Round the four 42 mm propellers of a 50 g toy quadcopter goes a guard that meets walls first and carries the craft when it lies upside down; heights count from the floor, and the propeller axes stand on the diagonals, 33.9 mm from the centre, with blades at 32 to 36 mm and hubs up to 37.1. It is held at four places on the same diagonals, each a slot 4.5 mm wide with its floor at 18.9 mm, just outside a round pod 10.3 mm across, and a 3.2 mm socket 41 mm out that goes down to 15.2 mm, where a 1.4 mm screw enters 5 mm from below. It also carries a soft LED strip, 1.3 × 2.7 × 380 mm, shining down, with two 0.4 mm leads to one slot. Within 140 mm across and 45 mm high, 200,000 a year must take falls of 0.74 J.

A fall is best taken by bending, so the guard is one PP moulding. The ring is 124 mm outside, 2.7 thick and 5.5 high. That leaves 4.4 mm from the ring to the blade tips, but only about 2.8 mm from the struts, which rise just where the tips come nearest. The ring's top at 39.5 mm stands 2.4 mm above the hubs.

A groove in the ring's underside, 1.1 mm wide and 3.8 deep, squeezes the LED strip by 0.2 mm and leaves walls of about 0.8 mm.

Four curved struts run out under the blades, rise past their tips and widen into the ring, where a sharp corner would gather stress. They are channels open below, with 0.95 mm walls, and notched webs in them grip the leads. All hollows face down, so the mould needs no slides. All four struts are alike, though only one carries leads.

Each foot is 4.3 mm wide and ends in a 3 mm peg with a 1.1 mm pilot, in which the screw cuts its own thread. A 0.3 mm chamfer leads the peg into its socket.

The model, in build123d:

```python
"""Guard."""

import functools
import math
from build123d import *

WALL = 1.0
DRAFT, BORE_DRAFT = 1.0, 0.65
SEAM = 18  # where the two shells meet
CORNERS = (45, 135, 225, 315)
MOTOR_PITCH = 48
POD_X = MOTOR_PITCH / math.sqrt(2)
CLIP_T = 0.9
CLIP_LEAD_IN = 0.6
STRUT_NOTCH = (1.9, 0.9, 0.75, 1.8)
POD_R = 5.15
POD_TOP = 30.3
LUG_W = 6.4
STRUT = [((38.0, 22.1), (38.0, 18.9), 2.15), ((43.6, 23.4), (44.2, 19.3), 2.15), ((48.8, 24.8), (50.0, 20.7), 2.1), ((52.8, 26.6), (55.0, 23.0), 2.05),
         ((55.7, 29.3), (58.1, 26.4), 1.95), ((57.4, 32.3), (59.6, 30.5), 1.85), ((58.5, 35.0), (60.1, 34.2), 1.8), ((59.9, 37.6), (60.3, 37.2), 1.4)]
STRUT_LEAN, STRUT_WALL = 0.08, 0.95
FLARE, FLARE_LEAN = [(1.75, 26), (2.1, 29), (2.7, 31.6), (4, 33.3), (6.4, 34.1)], 9  # half width and z of the blend into the ring
RING_D, RING_T, RING_Z, RING_H, RING_BLEND = 124, 2.7, 34, 5.5, 0.9
GROOVE_W, GROOVE_H = 1.1, 3.8
PEG_X = 41
PEG_Z = 15.2
PEG_LEAD_IN = 0.3
STRUT_CLIPS = [(46.6, 20.1), (52, 21.9)]  # notched webs that keep the lamp leads in the channel
SCREW_L = 6
PILOT_D = 1.1
BOSS_D = 3
UP = (Align.CENTER, Align.CENTER, Align.MIN)


def slope(degrees):
    return math.tan(math.radians(degrees))


def corners():
    return PolarLocations(0, len(CORNERS), CORNERS[0])


def post(x, d, z0, z1, draft=0.0, y=0.0):
    """A round post or hole from z0, where it is d across, to z1; a positive draft narrows it on the way."""
    high, far = abs(z1 - z0), d / 2 - abs(z1 - z0) * slope(draft)
    with BuildPart() as part:
        with Locations((x, y, min(z0, z1))):
            if not draft:
                Cylinder(d / 2, high, align=UP)
            else:
                Cone(*((d / 2, far) if z1 > z0 else (far, d / 2)), high, align=UP)
    return part.part


def block(x0, x1, y0, y1, z0, z1):
    with BuildPart() as part:
        with Locations(((x0 + x1) / 2, (y0 + y1) / 2, (z0 + z1) / 2)):
            Box(abs(x1 - x0), abs(y1 - y0), abs(z1 - z0))
    return part.part


def clip(x, z, notch):
    """A web across a channel, from z upward, with a notch that the leads are pushed into."""
    mouth, throat, root, deep = notch
    with BuildPart() as part:
        with BuildSketch(Plane.XY.offset(z)):
            with Locations((x, 0)):
                Rectangle(CLIP_T, LUG_W + 1)
        extrude(amount=5, taper=-BORE_DRAFT)
        with BuildSketch(Plane.YZ.offset(x)):
            side = [(mouth / 2, z), (throat / 2, z + CLIP_LEAD_IN), (root / 2, z + deep)]
            Polygon(*side, *[(-u, v) for u, v in reversed(side)], align=None)
        extrude(amount=CLIP_T, both=True, mode=Mode.SUBTRACT)
    return part.part


def limb(rows, lean, inset=0.0, past=0.0):
    """A smooth bar through arched sections, each a crown, a rim and a half width; inset shrinks the arch, past carries it beyond the rim."""
    with BuildPart() as bar:
        for crown, rim, half in rows:
            way = Vector(crown[0] - rim[0], 0, crown[1] - rim[1])
            plane = Plane(origin=(rim[0], 0, rim[1]), x_dir=(0, 1, 0), z_dir=Vector(0, 1, 0).cross(way))
            wide, high = half - inset + lean * past, way.length - inset + past
            side = [(wide, -past), (wide - 0.85 * lean * high, 0.85 * high - past), (wide - 1.175 * lean * high, 1.175 * high - past)]
            with BuildSketch(plane):
                with BuildLine():
                    Bezier(*side, *[(-u, v) for u, v in reversed(side)])
                    Line((-wide, -past), (wide, -past))
                make_face()
        loft()
    return bar.part


def under_strut(arc=24):
    """All that lies below and outside the curve that the strut's rims follow, over an arc."""
    line = [rim for _, rim, _ in STRUT[:-1]]
    with BuildPart() as part:
        with BuildSketch(Plane.XZ.rotated((0, 0, -arc / 2))):
            with BuildLine():
                Spline(*line)
                Polyline(line[-1], (line[-1][0], RING_Z + 2), (RING_D, RING_Z + 2), (RING_D, 0), (line[0][0], 0), line[0])
            make_face()
        revolve(axis=Axis.Z, revolution_arc=arc)
    return part.part


def inside_flare():
    """The cone on which the webs' inner faces lie."""
    return post(0, RING_D - 2 * RING_T + 0.2, RING_Z + 0.4, SEAM, FLARE_LEAN)


def strut_flare():
    """The web that blends the strut into the ring."""
    top = RING_Z + 0.2
    with BuildPart() as part:
        with BuildSketch(Plane.YZ.offset(RING_D / 2 - 6)):
            with BuildLine():
                blend = Spline(*FLARE)
                Polyline(blend @ 1, (FLARE[-1][0], top), (0, top))
                Line((0, FLARE[0][1]), blend @ 0)
                mirror(about=Plane.YZ)
            make_face()
        extrude(amount=6)
        add(inside_flare(), mode=Mode.SUBTRACT)
    return part.part


def strut(inset=0.0, past=0.5):
    return limb(STRUT[:-1] if inset else STRUT, STRUT_LEAN, inset, past)


def ring_groove():
    with BuildPart() as part:
        with BuildSketch(Plane.XZ):
            with Locations(((RING_D - RING_T) / 2, RING_Z)):
                Trapezoid(GROOVE_W, GROOVE_H, 90 - 0.7, align=(Align.CENTER, Align.MIN))
        revolve(axis=Axis.Z)
    return part.part


@functools.cache
def make_guard():
    channel = strut(STRUT_WALL, 1.0) - post(PEG_X, BOSS_D, PEG_Z, POD_TOP, -0.5) - block(POD_X, PEG_X, -LUG_W, LUG_W, PEG_Z, POD_TOP)
    with BuildPart() as spoke:
        add(strut())
        add(strut_flare())
        add(under_strut(), mode=Mode.SUBTRACT)
        add(channel - [clip(r, z, STRUT_NOTCH) for r, z in STRUT_CLIPS], mode=Mode.SUBTRACT)
        add(post(POD_X, 2 * POD_R + 0.25, SEAM, POD_TOP, -DRAFT / 2), mode=Mode.SUBTRACT)
        add(post(PEG_X, BOSS_D, PEG_Z, STRUT[1][1][1] + 0.4, -0.5))
        chamfer(spoke.faces().sort_by(Axis.Z)[0].edges(), PEG_LEAD_IN)
        add(post(PEG_X, PILOT_D, PEG_Z, PEG_Z - WALL + SCREW_L + 0.6), mode=Mode.SUBTRACT)
    with BuildPart() as guard:
        with BuildSketch(Plane.XZ):
            middle, top = (RING_D - RING_T) / 2, RING_Z + RING_H
            half = RING_T / 2 - RING_H * slope(DRAFT)
            with BuildLine():
                outer, inner = [Bezier((middle + side * half, top - RING_BLEND), (middle + side * half, top), (middle + side * (half - RING_BLEND), top)) for side in (1, -1)]
                Line(outer @ 1, inner @ 1)
                Polyline(inner @ 0, (middle - RING_T / 2, RING_Z), (middle + RING_T / 2, RING_Z), outer @ 0)
            make_face()
        revolve(axis=Axis.Z)
        with corners():
            add(spoke.part)
        add(ring_groove(), mode=Mode.SUBTRACT)
    return guard.part


result = make_guard()
```
